Behind a robot's elbow, a loop of wiring winds and unwinds as the forearm rolls ±190°. The elbow casting is open there for access. Design the cover that closes it.

Requirements, measured from the elbow's hinge axis and the casting's middle plane:

- The casting ends in a flat face 60 mm behind the axis. Its outline is 94 mm wide and runs from 10 mm below the axis to 127 mm above, with side edges rounded to 12 mm.
- Four M3 threads, 6.5 mm deep, lie 37 mm to each side, 22 and 104 mm above the axis.
- The moving loop is 11 mm thick. It reaches 96 mm behind the axis, where its middle line runs from 52 to 78 mm above the axis, and must not rub.
- The upper arm's cheeks stand 49.5 mm to each side.
- 40 a year, for indoor use at IP40. It is removed to reach a belt and plugs.

The loop needs free depth, so the cover reaches 115 mm behind the axis. With a 2 mm wall, 17 mm stay free behind the wires at 78 mm above the axis. Lower down the cover's underside slopes in, and at the loop's bend 52 mm above the axis only about 4 mm stay free. That is with the forearm at zero, so roll it slowly through its ±190° with the first cover on, then look inside for rub marks. It carries on the casting's outline and side edges, and its sides stay 47 mm from the middle, 2.5 mm clear of the cheeks.

A deep shell with sunk screw wells would need a costly mould for 40 pieces. It is sintered from PA12 powder instead, then smoothed and painted.

The four M3 screws sit in 6.5 mm wells that run in from the back, so a straight key reaches them. Each seat is 3 mm above the joint, and an 8 mm screw takes 5 mm of thread. The bosses around the wells are 9.5 mm across and stand at the sides, away from the loop in the middle.

The model, in CadQuery:

```python
"""Tail cover."""

from math import acos, atan2, cos, degrees, hypot, radians, sin
import cadquery as cq

CLEAR = {3: 3.4, 4: 4.5, 5: 5.5, 6: 6.6, 8: 9, 10: 11}  # ISO 273, medium
DRAFT = 1.2
COVER_WALL = 2


def polar(radius, angle, centre=(0, 0)):
    return centre[0] + radius * cos(radians(angle)), centre[1] + radius * sin(radians(angle))


CENTRE = (0, 0)
ELBOW_SIDE = 47
ELBOW_R = 12
ELBOW_SEAM = 60
ELBOW_PROFILE = [(*CENTRE, 55), (85, 77, 30), (16, 82, 61), (-130, 127, 16), (-130, 53, 16), (-98, 22, -15)]
TAIL_SCREWS = [(-37, 104), (37, 104), (-37, 22), (37, 22)]


def band(discs, inset=0):
    """A side profile bounded by arcs and their common tangents, anticlockwise round discs (u, v, r); a negative r is a hollow curve."""
    discs = [(u, v, r - inset) for u, v, r in discs]
    normals = [degrees(atan2(b[1] - a[1], b[0] - a[0]) - acos((a[2] - b[2]) / hypot(b[0] - a[0], b[1] - a[1])))
               for a, b in zip(discs, discs[1:] + discs[:1])]
    u, v, r = discs[0]
    outline = cq.Workplane("YZ").moveTo(*polar(r, normals[-1], (u, v)))
    for k, (u, v, r) in enumerate(discs):
        enter, leave = normals[k - 1], normals[k]
        turn = (leave - enter) % 360 if r > 0 else -((enter - leave) % 360)
        outline = outline.threePointArc(polar(r, enter + turn / 2, (u, v)), polar(r, enter + turn, (u, v)))
        if k < len(discs) - 1:
            ahead = discs[k + 1]
            outline = outline.lineTo(*polar(ahead[2], leave, ahead[:2]))
    return outline.close()


def rod(span, d, points):
    """Round bars along Y, at points (x, z)."""
    return (
        cq.Workplane("XZ", origin=(0, span[0], 0))
        .pushPoints(points)
        .circle(d / 2)
        .extrude(span[0] - span[1])
    )


def screw_wells(cover, level, points, size, seat, skin):
    """Bosses inside a cover, each with a sunk seat for its screw's head."""
    well = 1.5 * size + 2
    bosses = rod((level, level + 70), well + 3, points).intersect(skin)
    return (
        cover.union(bosses)
        .cut(rod((level + seat, level + 70), well, points))
        .cut(rod((level - 1, level + 70), CLEAR[size], points))
    )


def elbow_body(inset=0):
    """The side profile drawn to both sides with draft, with its edges rounded."""
    return (
        band(ELBOW_PROFILE, inset)
        .extrude(ELBOW_SIDE - inset, taper=DRAFT)
        .faces(">X")
        .edges()
        .fillet(ELBOW_R - inset)
        .mirror("YZ", union=True)
    )


cover = elbow_body().cut(elbow_body(COVER_WALL))
cover = cover.cut(cq.Workplane("XZ", origin=(0, ELBOW_SEAM, 0)).rect(1200, 1200).extrude(400))
cover = screw_wells(cover, ELBOW_SEAM, TAIL_SCREWS, 3, 3, elbow_body(1))

result = cover
```
